Users bore this jaw on their own lathe to the shape of the work, 40 to 200 mm across, and it then grips with 36 kN. It sits on a sliding jaw 40 mm wide with serrations of 1.5 mm x 60 degrees from 55.5 to 123 mm from the chuck's axis, and must be resettable by whole teeth. A T-nut centred 82 mm from the axis locates it with a neck 16 mm wide that stands 3.85 mm above the tips of this jaw's teeth; the nut's underside is 22 mm below those tips, and two M12 x 35 screws, 30 mm apart with heads 18 mm across and 12 mm high, should reach it. 1,200 a year come with new chucks.

The user has to cut it with ordinary tools, so the jaw is C45, milled from bar and left soft.

It is 110 mm long, 40 mm wide like the jaw under it, and 43 mm high. The screws stand toward the outer end, their middle 44 mm from it. That leaves 41 mm of solid steel ahead of the first counterbore to bore away. The counterbores are 30 mm deep, so the heads lie 18 mm below the top, and a step for large work can be bored above them.

The screw seats are 13 mm above the tooth tips, which brings the 35 mm screws to the nut's underside. The slot is 5 mm deep and clears the nut's neck by about 1 mm, and 8 mm of steel remains between slot and screw head. Serrations run the full length, so the jaw keeps its whole bearing when it is reset.

CAD program (CadQuery, mm):

```python
"""Top jaw. The origin is at the outer end, on the tips of the teeth."""

import math
import cadquery as cq

EDGE = 0.5  # broken edges and mouths of holes
TOOTH_PITCH = 1.5
TOOTH_ANGLE = 60
TOOTH_H = 1
SLOT_W = 16
TOOTH_FLANK = math.tan(math.radians(TOOTH_ANGLE / 2))
TOP_L, TOP_W, TOP_H, TOP_SLOT_H = 110, 40, 43, 5
TOP_TEETH = int(TOP_L / TOOTH_PITCH)
JAW_SCREW_SPACING = 30
JAW_SCREW_X = -44
TOP_SINK_D = 19
TOP_SINK_H = 30
TOP_HOLE = 13.5


def tooth_gaps(count):
    """A row of serration gaps along x, in a face y = 0 that looks toward +y."""
    half = TOOTH_H * TOOTH_FLANK
    return (
        cq.Sketch()
        .push([(i * TOOTH_PITCH, 0) for i in range(count)])
        .polygon([(-half, 0), (0, -TOOTH_H), (half, 0), (-half, 0)])
        .reset()
    )


slot = cq.Workplane("XY").box(2 * TOP_L, SLOT_W, TOP_SLOT_H, centered=(True, True, False))
teeth = (
    cq.Workplane("XZ")
    .placeSketch(tooth_gaps(TOP_TEETH).moved(cq.Location((0, 0, 0), (0, 0, 1), 180)))
    .extrude(TOP_W, both=True)
)

result = (
    cq.Workplane("XY")
    .box(TOP_L, TOP_W, TOP_H, centered=(True, True, False))
    .translate((-TOP_L / 2, 0, 0))
    .edges("|Z")
    .chamfer(EDGE)
    .faces(">Z")
    .edges()
    .chamfer(EDGE)
    .cut(slot)
    .cut(teeth)
    .faces(">Z")
    .workplane(origin=(JAW_SCREW_X, 0, TOP_H))
    .rarray(JAW_SCREW_SPACING, 1, 2, 1)
    .cboreHole(TOP_HOLE, TOP_SINK_D, TOP_SINK_H)
    .faces(">Z")
    .workplane(origin=(JAW_SCREW_X, 0, TOP_H))
    .rarray(JAW_SCREW_SPACING, 1, 2, 1)
    .cskHole(TOP_SINK_D, TOP_SINK_D + 2 * EDGE, 90, depth=TOP_SINK_H)
)
```
